Holds the last gearhead of a robot arm, the one that turns the tool. Datum: the gearhead's axis and seating face, mm.
- Gearhead: 50 square; four M3 screws come from its motor side on a 41 square and reach 5.5 past the datum. Its round body, just under 44 across, stands 9.5 forward of the datum.
- A turning hub, 63 across, begins 12 forward of the datum.
- Hand plate: 8 thick. Its end meets the datum plane from x 30 to 38, with M3 threads at (34, ±19.5) and 3 mm dowels at (34, ±10) that stand 4 out.
- A 4 mm pin through the hub at (28, 0) sets zero.
- Users want M3 threads for light fittings, 22 apart, on two free edges.
- Moment at the hand plate: 3.3 N m peak. Mass here loads every other joint.
- 300 a year.

The hub starts at 12 mm, so a plate of 8.5 mm leaves 3.5 mm of air and gives the M3 screws enough thread. It is 52 wide, little more than the gearhead, with two corners cut by 5 mm to save mass. It is milled from 6061-T6.

The plate ends flush with the hand plate's outer face. Two M3 screws clamp it there. The 0.5 mm chamfer on the edge of the 8 mm joint ends the contact 3.5 mm from the screws. Taken about that line, 3.3 N m pulls each with 3,300 / 3.5 / 2 = 470 N. The dowels enter one hole and one slot.

The fitting threads were the tight spot. Opposite them the 44 mm bore leaves 26 - 19 = 7 mm of wall. I tap 4.5 mm deep and drill to 5.3 mm, so the holes end short of the gearhead's seat. A shallow recess, 49 mm across, surrounds the bore in front.

The model, in FreeCAD:

```python
"""Turn mount."""

import FreeCAD as App
import Part
from FreeCAD import Vector

PITCH = {2.5: 0.45, 3: 0.5, 4: 0.7, 5: 0.8, 6: 1}
CLEAR = {2.5: 2.9, 3: 3.4, 4: 4.5, 5: 5.5, 6: 6.6, 8: 9}
COUNTERBORE = {2.5: 5, 3: 6, 4: 8, 5: 9.5, 6: 10.5}
EDGE, LEAD_IN, PIN_LEAD = 0.5, 0.5, 0.3  # chamfers of outlines, seats and pin holes
HOMING = 4
REAM_STOCK, REAM_ROOM = 0.2, 0.6
SMALL_DOWEL = 3
SMALL_DOWEL_L = 8
SLOT_PLAY = 2
SMALL_DOWEL_DEEP = SMALL_DOWEL_L / 2 + 0.5

UP, DOWN = Vector(0, 0, 1), Vector(0, 0, -1)


def square_of(side):
    return [Vector(sx * side / 2, sy * side / 2, 0) for sx, sy in ((1, 1), (-1, 1), (-1, -1), (1, -1))]


def pair(x, y, z):
    return [Vector(x, -y, z), Vector(x, y, z)]


SMALL_SEAT_D, SMALL_OUT = 44, 10.5
GEARHEAD_SCREWS = square_of(41)
MOUNT_T = 8.5
MOUNT_C = 5
HAND_W = 52
LINK_T = 8
MOUNT_RECESS_D, MOUNT_RECESS = 49, 1.5
EDGE_SCREW, EDGE_DOWEL, M3_GRIP = 19.5, 10, 5  # butt joints of the wrist plates
PITCH_X = 48.5  # from this gearhead's axis to the seat of the one before it, which bends the hand
TURN_MOUNT_L = PITCH_X - SMALL_OUT
TURN_TAPS = (-11, 11)
TURN_TAP_DEEP, TURN_TAP_DRILL = 4.5, 5.3  # they end short of the gearhead's seat
FLANGE_PIN_R = 28
FLANGE_HOMING = Vector(FLANGE_PIN_R, 0, MOUNT_T)


def drilled(part, face, spots, d, depth):
    """Spots are points on the side that `face` looks to."""
    return part.cut([Part.makeCylinder(d / 2, depth, spot, face * -1) for spot in spots])


def countersunk(part, face, spots, d, size):
    return part.cut([Part.makeCone(d / 2 + size, d / 2, size, spot, face * -1) for spot in spots])


def tap_drill(m):
    return round((m - PITCH[m]) * 20) / 20


def tap_room(m):
    return 2 * PITCH[m]


def tapped(part, face, spots, m, depth, drill=None):
    part = drilled(part, face, spots, m, depth)
    return drilled(part, face, spots, tap_drill(m), drill or depth + tap_room(m))


def reamed(part, face, spots, d, depth):
    part = drilled(part, face, spots, d, depth)
    part = drilled(part, face, spots, d - REAM_STOCK, depth + REAM_ROOM)
    return countersunk(part, face, spots, d, PIN_LEAD)


def dowel_slot(spot, d, play=SLOT_PLAY):
    """The second of two dowels, or a pin beside a pilot, only clocks its piece."""
    r, s = d / 2, play / 2
    a, b = spot + Vector(r, -s, 0), spot + Vector(r, s, 0)
    c, e = spot + Vector(-r, s, 0), spot + Vector(-r, -s, 0)
    return Part.Face(Part.Wire([
        Part.LineSegment(a, b).toShape(),
        Part.Arc(b, spot + Vector(0, s + r, 0), c).toShape(),
        Part.LineSegment(c, e).toShape(),
        Part.Arc(e, spot + Vector(0, -s - r, 0), a).toShape(),
    ]))


def hole_and_slot(part, spots, d, depth):
    """For the free ends of two dowels, in the underside at z = 0."""
    part = reamed(part, DOWN, spots[:1], d, depth)
    part = part.cut(dowel_slot(spots[1], d).extrude(UP * depth))
    rim = [e for e in part.Edges
           if abs(e.CenterOfMass.z) < 1e-4 and (e.CenterOfMass - spots[1]).Length < (d + SLOT_PLAY) / 2]
    return part.makeChamfer(PIN_LEAD, rim)


def counterbored(part, face, spots, m, thick, grip):
    part = drilled(part, face, spots, CLEAR[m], thick)
    return drilled(part, face, spots, COUNTERBORE[m], thick - grip)


def break_edges(part):
    flats = [e for e in part.Edges if abs(e.CenterOfMass.z - MOUNT_T / 2) > MOUNT_T / 4]
    return part.makeChamfer(EDGE, flats)


def mount_outline(width, end):
    w = width / 2
    return Part.Face(Part.makePolygon([
        Vector(end, -w, 0),
        Vector(end, w, 0),
        Vector(-w + MOUNT_C, w, 0),
        Vector(-w, w - MOUNT_C, 0),
        Vector(-w, -w + MOUNT_C, 0),
        Vector(-w + MOUNT_C, -w, 0),
        Vector(end, -w, 0),
    ]))


def mount_plate(width, end, homing):
    """A plate that a gearhead is screwed to from below."""
    part = break_edges(mount_outline(width, end).extrude(UP * MOUNT_T))
    part = drilled(part, DOWN, [Vector(0, 0, 0)], SMALL_SEAT_D, MOUNT_T)
    part = countersunk(part, DOWN, [Vector(0, 0, 0)], SMALL_SEAT_D, LEAD_IN)
    part = drilled(part, UP, [Vector(0, 0, MOUNT_T)], MOUNT_RECESS_D, MOUNT_RECESS)
    part = tapped(part, DOWN, GEARHEAD_SCREWS, 3, MOUNT_T)
    return reamed(part, UP, [homing], HOMING, MOUNT_T)


TURN_JOINT = TURN_MOUNT_L - LINK_T / 2
TURN_TOP_TAPS = [Vector(x, HAND_W / 2, MOUNT_T / 2) for x in TURN_TAPS]
TURN_SIDE_TAPS = [Vector(-HAND_W / 2, y, MOUNT_T / 2) for y in TURN_TAPS]

mount = mount_plate(HAND_W, TURN_MOUNT_L, FLANGE_HOMING)
mount = counterbored(mount, UP, pair(TURN_JOINT, EDGE_SCREW, MOUNT_T), 3, MOUNT_T, M3_GRIP)
mount = hole_and_slot(mount, pair(TURN_JOINT, EDGE_DOWEL, 0), SMALL_DOWEL, SMALL_DOWEL_DEEP)
mount = tapped(mount, Vector(0, 1, 0), TURN_TOP_TAPS, 3, TURN_TAP_DEEP, TURN_TAP_DRILL)
mount = tapped(mount, Vector(-1, 0, 0), TURN_SIDE_TAPS, 3, TURN_TAP_DEEP, TURN_TAP_DRILL)

result = mount
Part.show(result)
```
